Close a lithium battery case for a garden robot for good. The case is flame-rated PC-ABS; its rim, the datum plane, is 127.6 × 87.6 mm outside with corners of 12.8 mm radius and a wall of 1.8 mm. A protection board, 1.6 mm thick, lies inside on squeezed foam with its top 5.9 mm below the rim, and must be held down and in place at six 2.7 mm holes: x −40, 5 and 50, y ±31 mm from the middle. A connector on the board, 10.4 × 16 mm at (−52, −24), comes up to 2.1 mm above the rim and must stay open to its socket. The finished pack is pushed up against a flat roof 3.6 mm above the rim, which keeps it from rattling. 50,000 packs are built a year.

The lid is moulded in the case's own flame-rated PC-ABS, so the two can be welded and can't be opened by the owner. The plate is 1.8 mm thick, like the case. A tongue, 1.2 mm thick and 2 mm deep, drops inside the rim with about 0.1 mm of gap and centres the lid for welding. On a plate that lay flat on the rim, an ultrasonic weld would have nowhere to start and would be weak and uneven. So the plate's underside has a pointed ridge, 0.5 mm high and 0.6 mm wide at its root, all round over the middle of the rim. The tongue is 1.5 mm inside the rim before the ridge touches. The ridge melts into the joint and leaves a film of up to 0.1 mm, which the foam under the board takes up.

Six posts reach down 5.9 mm to the board and press on it. Each ends in a 2.5 mm pin that enters the board's hole, so the board needs no screws. The pins stop 0.2 mm short of the board's underside.

The connector gets a window with 0.5 mm round it. Pack and bay are mouldings over 80 mm high and can easily differ by 0.3 mm, and solid ribs don't give. If they reached the roof, a short pack would rattle, and a tall one would bend the plate and drive the two posts right under the rib at x = −40 mm hard onto the board. So foam takes up the height: two strips of soft self-adhesive foam, 10 × 70 mm and 3 mm thick, go on the plate between the three ribs. The roof squeezes them to about 1.8 mm, and with a pack 0.3 mm short still to 2.1 mm. The ribs are 1.4 mm high and end 0.4 mm under the roof; the weld's film takes up to 0.1 mm of that and leaves 0.3 mm for a tall pack. In a hard knock they stop the pack before the foam is crushed.

A tall pack also lifts the connector, and the socket ends only 0.2 mm above the connector's floor. The bay's designer is asked to sink the socket 0.3 mm into the roof, which makes that 0.5 mm.

The model, in CadQuery:

```python
"""Pack lid. The case's rim is at z = 138.4; z points up, toward the roof."""

import math
import cadquery as cq

DRAFT = math.tan(math.radians(1))
BOARD = 1.6
CELL_Z = 63.6
STRIP_T = 0.3
PAD_T = 2
PACK = (126, 86)
PACK_Z = (59.5, 142)
PACK_WALL = 1.8
PACK_PORT = (-52, -24)
HEADER = (10.4, 16, 8)
PACK_RIBS = (-40, 0, 40)  # x of the ribs across the top
RIB_H = 1.4  # 0.4 short of the roof: two foam strips, 10 x 70 x 3, lie on the plate between the ribs and take up the height
RIDGE = (0.5, 0.6, 0.04)  # melts in the weld: height, width at its root and at its tip
BMS_Z = CELL_Z + 65 + STRIP_T + PAD_T
BMS_PINS = [(x, y) for x in (-40, 5, 50) for y in (-31, 31)]


def outline(size, radius, inset=0):
    """The rounded outline of that size, drawn in by inset."""
    return cq.Sketch().rect(size[0] - 2 * inset, size[1] - 2 * inset).vertices().fillet(radius - inset)


PACK_LID_Z = PACK_Z[1] - 3.6


def pack_outline(inset=0):
    return outline(PACK, 12, inset)


def level(z):
    return cq.Workplane("XY", origin=(0, 0, z))


def tapered(z0, inset0, z1, inset1):
    """A solid on the pack's outline, from one level and inset to another."""
    upper = pack_outline(inset1).moved(cq.Location(cq.Vector(0, 0, z1 - z0)))
    return level(z0).placeSketch(pack_outline(inset0), upper).loft(ruled=True)


low, top = PACK_LID_Z, PACK_LID_Z + PACK_WALL

plate = level(low).placeSketch(pack_outline(-0.8)).extrude(PACK_WALL)
port = level(low).center(*PACK_PORT).placeSketch(outline(HEADER, 0.6, -0.5)).extrude(PACK_WALL)

lip = (
    level(low - 2).placeSketch(pack_outline(1.1)).extrude(2)
    .cut(level(low - 2).placeSketch(pack_outline(2.3)).extrude(2))
)

seam = PACK_WALL / 2 - 0.8  # inset of the middle of the case's rim
outer, inner = (
    tapered(low - RIDGE[0], seam + side * RIDGE[2] / 2, low, seam + side * RIDGE[1] / 2)
    for side in (-1, 1)
)
ridge = outer.cut(inner)

ribs = level(top).pushPoints([(x, 0) for x in PACK_RIBS]).rect(1.2, 72).extrude(RIB_H)

shoulder = BMS_Z + BOARD
pin = (
    cq.Workplane("XZ")
    .polyline([
        (0, BMS_Z + 0.2),
        (1.25, BMS_Z + 0.2),
        (1.25, shoulder),
        (2.1, shoulder),
        (2.1 + DRAFT * (low - shoulder), low),
        (0, low),
    ])
    .close()
    .revolve(360, (0, 0, 0), (0, 1, 0))
)

result = plate.cut(port).union(lip).union(ridge).union(ribs)
for x, y in BMS_PINS:
    result = result.union(pin.translate((x, y, 0)))
```
